On a cart's wheel axle, a ring must keep the outer bearing at its distance from the wheel and give an oil seal something to run on. The axle is 75.03 mm in diameter there. The wheel's face, where its bore opens to 87 mm and its keyway, 22 mm wide, runs out to 47.9 mm from the axis, and the bearing's inner ring stand 21.5 mm apart, and the seal is made for a 95 mm shaft. Side thrust of up to 8.6 kN passes through the ring, the axle turns at 21 rpm, and grease mustn't creep out along the axle under it. 480 rings a year.

The outside is a seal track, so it has to be round, smooth and true to the bore. I turn the ring from C45 tube and cut track and bore in one chucking.

It is 95 mm outside and 21.5 mm long. The bore is 75.1 mm, which slides over the axle with 0.07 mm of play. Retaining compound fills that gap; it holds the ring and closes the path for grease under it.

All edges have 1 mm chamfers, and the outer ones lead the seal's lip on without cutting it. At the wheel, outside its 87 mm opening and beside its keyway, about 780 mm² of end face remains, so the 8.6 kN thrust presses it with 11 MPa. The steel needs no hardening for that.

The part in build123d (millimetres):

```python
"""Spacer."""

from build123d import *

WHEEL_W = 100
COLLAR_D = 95
JOURNAL_D = 75
BEARING_W = 31
BEARING_OFFSET = 87
SPACER_L = BEARING_OFFSET - BEARING_W / 2 - WHEEL_W / 2


def ring_profile(outer, bore, z0, z1, edge=1):
    return [(bore + 2 * edge, z0), (outer - 2 * edge, z0), (outer, z0 + edge), (outer, z1 - edge), (outer - 2 * edge, z1), (bore + 2 * edge, z1), (bore, z1 - edge), (bore, z0 + edge)]


SPACER_BORE = JOURNAL_D + 0.1
profile = ring_profile(COLLAR_D, SPACER_BORE, 0, SPACER_L)

with BuildPart() as part:
    with BuildSketch(Plane.XZ):
        with BuildLine():
            Polyline(*[(d / 2, z) for d, z in profile], close=True)
        make_face()
    revolve(axis=Axis.Z)

result = part.part
```
